Design the rear slope of the far roof section of an outdoor switchgear house. Origin: near front corner at ground level, x along the house, y to the rear.

- It runs from the roof's seam at x = 2560 to the far end at x = 5758, where a gable closes it.
- It meets the front slope at the ridge, y = 990.5, z = 2408. The rafters below fall 38 mm in 994 toward the rear.
- Webs carry it at x = 2598, 3452, 4366 and 5280. Those at 3452 and 5280 have lifting eyes, 80 wide and 3 thick, that stand up through the roof at y = 1470.5. The crane lifts the section by them.
- Removable rear covers have their outer face at y = 1981 and their top at z = 2308. The roof must overlap that top. To come off, a cover moves 5.5 mm out, then 20 mm down, then away.

It carries only itself, in rain; 40 a year.

Two things shape this sheet: water must leave over the rear covers, and those covers must still come off. I use 3.04 mm mild steel, laser cut, bent and painted. The webs below support it at least every 914 mm, so it needs no ribs.

The slope follows the rafters at about 2.2°. At the rear it turns down into a rim whose inner face is flush with the covers' outer face. A straight rim would stop a cover from moving outward. From z = 2320 the sheet therefore kicks out 15 mm, down to z = 2294 on its outer skin; its edge is cut square, so the inner skin ends 1.5 mm lower. That overlaps the covers by about 15 mm and leaves 6.5 mm in front of their top edge, more than the 5.5 mm they need. Once lowered by 20 mm, a cover is clear below the lip.

The ridge edge is plain and is butt-welded to the front slope. Two slots, 81 × 3.6 mm, let the lifting eyes through and are sealed by welding.

The part in FreeCAD (millimetres):

```python
"""Far rear roof."""

import math
import FreeCAD as App
import Part
from FreeCAD import Vector

T = 3.04  # 11 gauge sheet, bent with an inside radius of one thickness
EDGE_BREAK = 0.25  # on pieces too large to tumble, cut edges that a hand meets are sanded off before the coat
SWITCH_BAY, BAY, METER_BAY, FEEDERS = 680, 914, 508, 5
BAY_LINES = [SWITCH_BAY + BAY * i for i in range(FEEDERS + 1)]
LENGTH, DEPTH = BAY_LINES[-1] + METER_BAY, 1981
ROOF_EAVE = 2370
ROOF_RIDGE = 2408
ROOF_SEAM = 2560
ROOF_SLOPE = (ROOF_RIDGE - ROOF_EAVE) / (DEPTH / 2 + T)
DRIP = (2320, 2294, 15)  # the rear rim is kicked out over the covers: from, down to, how far
LAP = 32  # from a bay line to the far face of its rafter's web
SLING_Y = DEPTH / 2 + 480
SLING_W = 80
LIFTING_LINES = [BAY_LINES[k] for k in (0, 1, 3, 5)]  # two rafters of each section carry the lifting eyes
X = Vector(1, 0, 0)


def rounded_edges(points):
    """Lines and arcs round a closed outline of (point, radius)."""
    turns = []
    for (before, _), (p, radius), (after, _) in zip(points[-1:] + points[:-1], points, points[1:] + points[:1]):
        if not radius:
            turns.append((p, None, p))
            continue
        a, b = (before - p).normalize(), (after - p).normalize()
        half = a.getAngle(b) / 2
        leg = radius / math.tan(half)
        middle = p + (a + b).normalize() * (radius / math.sin(half) - radius)
        turns.append((p + a * leg, middle, p + b * leg))
    edges = []
    for (start, middle, end), following in zip(turns, turns[1:] + turns[:1]):
        if middle is not None:
            edges.append(Part.Arc(start, middle, end).toShape())
        edges.append(Part.LineSegment(end, following[0]).toShape())
    return edges


def fold(x, points, length, t=T):
    """Bent sheet: the (y, z) points run along one skin with the metal on their left."""
    spots = [Vector(x, y, z) for y, z in points]
    ways = [(b - a).normalize() for a, b in zip(spots, spots[1:])]
    near, far = [], []
    for p, a, b in zip(spots, ways[:1] + ways, ways + ways[-1:]):
        q = p + X.cross(a + b) * (t / (1 + a.dot(b)))
        turn = a.cross(b).x
        bent = abs(turn) > 1e-9
        near.append((p, t + t * (turn > 0) if bent else 0))
        far.append((q, t + t * (turn < 0) if bent else 0))
    outline = Part.Wire(rounded_edges(near + far[::-1]))
    return Part.Face(outline).extrude(X * length)


def roof_z(y):
    """Top of the roof."""
    return ROOF_RIDGE - ROOF_SLOPE * abs(y - DEPTH / 2)


span = (ROOF_SEAM, LENGTH)
top = DEPTH / 2 + T * ROOF_SLOPE
joint, drip = (top, roof_z(top)), [(DEPTH + T + DRIP[2], DRIP[1]), (DEPTH + T, DRIP[0])]
roof = fold(span[0], [*drip, (DEPTH + T, ROOF_EAVE), joint], span[1] - span[0])

# seal-welded round the eyes
width, depth, height = T + 0.6, SLING_W + 1, 4 * T
slot = Part.makeBox(width, depth, height, Vector(-width / 2, -depth / 2, -height / 2))
tilt = App.Rotation(X, -math.degrees(math.atan(ROOF_SLOPE)))
eyes = [
    slot.transformed(App.Placement(Vector(x + LAP - T / 2, SLING_Y, roof_z(SLING_Y)), tilt).toMatrix())
    for x in LIFTING_LINES
    if span[0] < x < span[1]
]
for eye in eyes:
    roof = roof.cut(eye)
roof = roof.Solids[0]

# Deburrs the long cut edges: the ends, the eyes, the ridge joint and the drip, but not the bend lines
cut_edges = [
    e
    for e in roof.Edges
    if e.Length > 45
    and (e.BoundBox.XLength < 1 or e.CenterOfMass.y < top + T or e.CenterOfMass.z < DRIP[1] + T)
]
result = roof.makeChamfer(EDGE_BREAK, cut_edges)
Part.show(result)
```
